A servo motor hangs from its machine by this piece, which also carries the front bearing and shaft seal. Datum: mounting face, plus towards the shaft's tip.

- Machine: 150 square pad, 130 H7 register 6 deep, M10 bolts on a 172 circle on the diagonals.
- Housing: end face at -14, bore 136. M6x20 socket screws at (39.5, 65.3) and its quarter-turns, heads below the mounting face.
- Bearing: 72 across, 17 wide, front face at -7. Its circlip, 45 across, is fitted from the front.
- Retaining plate: three M4 on an 81 circle at 30°, 150° and 270°; the bearing must stand 0.15 proud.
- Seal: 55 across, from -3 to 5.
- Nothing behind -25; the winding is there.
- Loads: at the bearing 1,300 N across, and 290 N rearward when the shaft is pushed in (450 N, less 160 N of spring preload) or 160 N forward when it isn't; 36 N m at the flange.
- Coolant splash; 6,000 a year.

So many seats on one thin, ribbed body suit a die casting in A380. Only the flange's two faces, register, spigot, bearing boss and bores are turned, with 0.6 mm of stock left for that.

The flange is 14 thick at the bolts and screws. Between them it is cored from behind, which leaves 5.6 and avoids heavy lumps. A 3.5 web joins register and hub; three ribs in front and six behind stiffen it against the bearing load.

The bearing goes in from behind and stops on a shoulder at -7, which takes the forward thrust. Its boss ends at -23.85, so the plate meets the ring first; plate and M4 screws take the rearward thrust. A 50 throat between bearing and seal lets the circlip through, yet leaves a ledge for the 55 seal. The M6 heads sink 6.5. The spigot carries a 1.6 deep groove for a 2 mm O-ring.

The part in CadQuery (millimetres):

```python
"""Front shield."""

from math import atan2, cos, degrees, hypot, radians, sin, tan
import cadquery as cq

FRAME = 150
HALF = FRAME / 2
FLANGE_T, FLANGE_R = 14, 14
FLANGE_WALL, BOLT_SEAT_D, POCKET_DEPTH = 2.8, 23.4, 9
PILOT_D, PILOT_H = 130, 5.5  # 130 h7
MOUNT_PCD, MOUNT_D = 172, 11  # four M10 bolts
TIE_AT = (39.5, 65.3)  # the four M6 screws into the housing stand in a pinwheel
TIE_CLEAR = 6.6
TIE_SINK_D = 10.5
TIE_SINK = 6.5
STOCK = 0.6  # on cast faces that are machined
DRAFT = 1
SPIGOT_L, SPIGOT_PLAY = 7, 0.05
GROOVE_W = 2.7
GROOVE_DEPTH = 1.6
GROOVE_FROM = 2
LEAD_IN = 0.5
RETAINER_TAP = (4, 0.7, 9.5, 11)
DRILL_POINT = 140
FRONT_BORE = 136
RECESS_R, RECESS_Z, HUB_R, WEB_T = 58, -3.5, 31.5, 3.5
FACE_RIB_ANGLES, FACE_RIB_W, FACE_RIB_H, RIB_BLEND = (90, 210, 330), 6, 4.5, 1
SEAL = (35, 55, 8)  # DIN 3760: bore, outside, width
SEAL_FLOOR, THROAT_D = -3, 50
FRONT_BEARING = (35, 72, 17)  # 6207
FRONT_BEARING_X = -7  # its outer face
FRONT_INNER_X = FRONT_BEARING_X - FRONT_BEARING[2]
PINCH = 0.15  # the outer ring stands proud of its boss, so that the retainer clamps it
FRONT_BOSS_X = FRONT_INNER_X + PINCH
FRONT_BOSS_R, FRONT_RING_R, FRONT_RELIEF_D = 40.3, 64, 62
RETAINER_PCD = 81
RETAINER_ANGLES = (30, 150, 270)
INNER_RIB_W, RIB_HOLLOW, RIB_HOLLOW_W = 2.5, (44, 62.3), 2.8


def polar(radius, angle):
    return radius * cos(radians(angle)), radius * sin(radians(angle))


def lean(height, angle=DRAFT):
    return height * tan(radians(angle))


def outline(points):
    """A closed sketch through (u, v) or (u, v, corner radius)."""
    corners = [p[:2] for p in points]
    sketch = cq.Sketch().polygon([*corners, corners[0]])
    for u, v, *radius in points:
        if radius:
            corner = cq.selectors.NearestToPointSelector((u, v, 0))
            sketch = sketch.reset().vertices(corner).fillet(radius[0])
    return sketch.reset()


def turned(points):
    """A round piece from half its section: (radius, z)."""
    return cq.Workplane("XZ").placeSketch(outline(points)).revolve()


def around(piece, angles):
    """Copies of a piece, turned about the z axis."""
    return cq.Workplane().newObject([piece.val().moved(cq.Location((0, 0, 0), (0, 0, 1), a)) for a in angles])


def tapped(tap):
    """The room of a tapped hole that goes up from z = 0."""
    d, pitch, thread, drilled = tap
    core = (d - pitch) / 2
    return turned([(0, 0), (d / 2, 0), (d / 2, thread), (core, thread), (core, drilled), (0, drilled + core / tan(radians(DRILL_POINT / 2)))])


def spigot(bore, root, way, length=SPIGOT_L):
    """The outline of a spigot from its root to its end, with O-ring groove and lead-in."""
    r = (bore - SPIGOT_PLAY) / 2
    steps = [(r, 0), (r, GROOVE_FROM), (r - GROOVE_DEPTH, GROOVE_FROM), (r - GROOVE_DEPTH, GROOVE_FROM + GROOVE_W), (r, GROOVE_FROM + GROOVE_W), (r, length - LEAD_IN), (r - LEAD_IN, length)]
    return [(radius, root + way * z) for radius, z in steps]


TIES = [(TIE_AT[0], TIE_AT[1]), (-TIE_AT[1], TIE_AT[0]), (-TIE_AT[0], -TIE_AT[1]), (TIE_AT[1], -TIE_AT[0])]
DIAGONALS = (45, 135, 225, 315)
MOUNTS = [polar(MOUNT_PCD / 2, a) for a in DIAGONALS]
RETAINER_HOLES = [polar(RETAINER_PCD / 2, a) for a in RETAINER_ANGLES]


def radial_ribs(angles, r0, r1, foot, top, width):
    """Drafted ribs with rounded backs, from radius r0 to r1 and from z = foot to top."""
    draft = lean(abs(top - foot), 2 * DRAFT)
    profile = outline([(-width / 2 - draft, foot), (width / 2 + draft, foot), (width / 2, top, 1), (-width / 2, top, 1)])
    rib = cq.Workplane("YZ", origin=(r0, 0, 0)).placeSketch(profile).extrude(r1 - r0)
    return around(rib, angles)


def meets_face_rib(edge):
    """Whether an edge runs where a rib of the face meets the hub, the web or the rim."""
    c = edge.Center()
    off = (degrees(atan2(c.y, c.x)) - FACE_RIB_ANGLES[0] + 60) % 120 - 60
    beside = abs(off) < 7 and HUB_R - 1 < hypot(c.x, c.y) < RECESS_R + 1
    level = RECESS_Z - 0.1 < c.z < RECESS_Z + FACE_RIB_H + 0.1
    along_back = edge.geomType() == "LINE" and c.z > RECESS_Z + 0.1
    return beside and level and not along_back


FRONT_PARTING, THROAT_PARTING = -FLANGE_T - STOCK, -5


def flange_pocket():
    """The flange is cored from the back, from one screw's boss round a bolt's seat to the next."""
    edge = HALF - FLANGE_WALL
    mouth = (
        outline([(0, 0), TIES[3], (edge, TIES[3][1]), (edge, MOUNTS[0][1]), (MOUNTS[0][0], edge), (TIE_AT[0], edge), TIE_AT])
        .push([cq.Location((0, 0, 0), (0, 0, 1), 180)])
        .circle(FRONT_BORE / 2 + 1.6, mode="s")
        .reset()
        .push([MOUNTS[0]])
        .circle(BOLT_SEAT_D / 2, mode="s")
        .reset()
        .push([cq.Location((*TIES[0], 0), (0, 0, 1), 180), cq.Location((*TIES[3], 0), (0, 0, 1), 270)])
        .circle(TIE_SINK_D / 2 + 1.7, mode="s")
        .reset()
        .vertices()
        .fillet(1.2)
        .reset()
    )
    return (
        cq.Workplane(origin=(0, 0, FRONT_PARTING))
        .placeSketch(mouth)
        .extrude(POCKET_DEPTH, taper=2 * DRAFT)
        .faces(">Z")
        .edges()
        .fillet(0.5)
    )


def rib_hollows():
    """The ribs of the face are cored from the back."""
    hollow = (
        cq.Workplane(origin=(sum(RIB_HOLLOW) / 2, 0, RECESS_Z - WEB_T))
        .slot2D(RIB_HOLLOW[1] - RIB_HOLLOW[0], RIB_HOLLOW_W)
        .extrude(WEB_T, taper=4 * DRAFT)
        .faces(">Z")
        .edges()
        .fillet(0.6)
    )
    return around(hollow, FACE_RIB_ANGLES)


def front_shield_casting():
    web, spigot_end, boss_end, seat, relief = RECESS_Z - WEB_T, -FLANGE_T - SPIGOT_L - STOCK, FRONT_BOSS_X - STOCK, FRONT_BEARING_X - STOCK, FRONT_BEARING_X + 1
    throat, seal, pilot, ring_r, bore = THROAT_D / 2, SEAL[1] / 2 - STOCK, PILOT_D / 2 + STOCK, FRONT_BORE / 2 + STOCK, FRONT_BEARING[1] / 2 - STOCK
    flange = (
        cq.Workplane(origin=(0, 0, FRONT_PARTING))
        .placeSketch(cq.Sketch().rect(FRAME, FRAME).vertices().fillet(FLANGE_R).reset())
        .extrude(FLANGE_T + 2 * STOCK, taper=DRAFT)
        .cut(cq.Workplane().circle(ring_r + 1).extrude(2 * FLANGE_T, both=True))
    )
    body = turned([(throat, THROAT_PARTING), (throat + 0.15, SEAL_FLOOR + STOCK), (seal - 0.2, SEAL_FLOOR + STOCK, 0.6), (seal + 0.2, PILOT_H), (HUB_R, PILOT_H, 0.8), (HUB_R + 0.5, RECESS_Z, 2.5),
                   (RECESS_R - 0.5, RECESS_Z, 2.5), (RECESS_R, PILOT_H, 0.5), (pilot - 0.1, PILOT_H), (pilot + 0.1, STOCK, 0.6), (ring_r + 2, STOCK), (ring_r + 2, FRONT_PARTING),
                   (ring_r + 0.1, FRONT_PARTING, 0.6), (ring_r - 0.1, spigot_end), (FRONT_RING_R + 0.3, spigot_end), (FRONT_RING_R - 0.3, web, 1.2), (FRONT_BOSS_R + 0.7, web, 1.5),
                   (FRONT_BOSS_R, boss_end), (bore + 0.3, boss_end), (bore - 0.3, seat, 0.6), (FRONT_RELIEF_D / 2 + 0.3, seat), (FRONT_RELIEF_D / 2, relief, 0.6), (throat + 0.1, relief)])
    boss = cq.Solid.makeCone(3.9, 4.3, web + 1 - boss_end)
    bosses = (  # bosses for the retainer's screws
        cq.Workplane(origin=(0, 0, boss_end))
        .pushPoints(RETAINER_HOLES)
        .eachpoint(lambda loc: boss.moved(loc), True)
    )
    return (
        flange.union(body)
        .union(radial_ribs(FACE_RIB_ANGLES, HUB_R - 1, RECESS_R + 1, RECESS_Z - 1, RECESS_Z + FACE_RIB_H, FACE_RIB_W))
        .edges()
        .filter(meets_face_rib)
        .fillet(RIB_BLEND)
        .union(radial_ribs(range(15, 360, 60), FRONT_BOSS_R - 1, FRONT_RING_R + 1, web + 1, -FLANGE_T - 4, INNER_RIB_W))
        .union(bosses)
        .cut(around(flange_pocket(), (0, 90, 180, 270)))
        .cut(rib_hollows())
    )


FRONT_FACE = [(PILOT_D / 2 - 0.8, PILOT_H), (PILOT_D / 2, PILOT_H - 0.8), (PILOT_D / 2, 0)]
FRONT_SPIGOT = spigot(FRONT_BORE, -FLANGE_T, -1)
SEAL_BORE = [(SEAL[1] / 2 + LEAD_IN, PILOT_H), (SEAL[1] / 2, PILOT_H - 2 * LEAD_IN), (SEAL[1] / 2, SEAL_FLOOR)]
FRONT_SEAT = [(FRONT_BEARING[1] / 2 + LEAD_IN, FRONT_BOSS_X), (FRONT_BEARING[1] / 2, FRONT_BOSS_X + 2 * LEAD_IN), (FRONT_BEARING[1] / 2, FRONT_BEARING_X)]
MOUNT_EDGE = 0.4

end = -FLANGE_T - SPIGOT_L
retainer_hole = tapped(RETAINER_TAP).val()
retainer_holes = (
    cq.Workplane(origin=(0, 0, FRONT_BOSS_X))
    .pushPoints(RETAINER_HOLES)
    .eachpoint(lambda loc: retainer_hole.moved(loc), True)
)
shield = (
    front_shield_casting()
    .cut(turned([(FRONT_FACE[0][0], 10), *FRONT_FACE, (FRAME, 0), (FRAME, 10)]))
    .cut(turned([(0, PILOT_H), *SEAL_BORE, (0, SEAL_FLOOR)]))
    .cut(turned([(FRAME, -FLANGE_T), *FRONT_SPIGOT, (55, end), (55, FRONT_BOSS_X), *FRONT_SEAT, (0, FRONT_BEARING_X), (0, -30), (FRAME, -30)]))
    .copyWorkplane(cq.Workplane())
    .pushPoints(MOUNTS)
    .cskHole(MOUNT_D, MOUNT_D + 2 * MOUNT_EDGE, 90)
    .copyWorkplane(cq.Workplane())
    .pushPoints(TIES)
    .cboreHole(TIE_CLEAR, TIE_SINK_D, TIE_SINK)
    .cut(retainer_holes)
)

result = shield
```
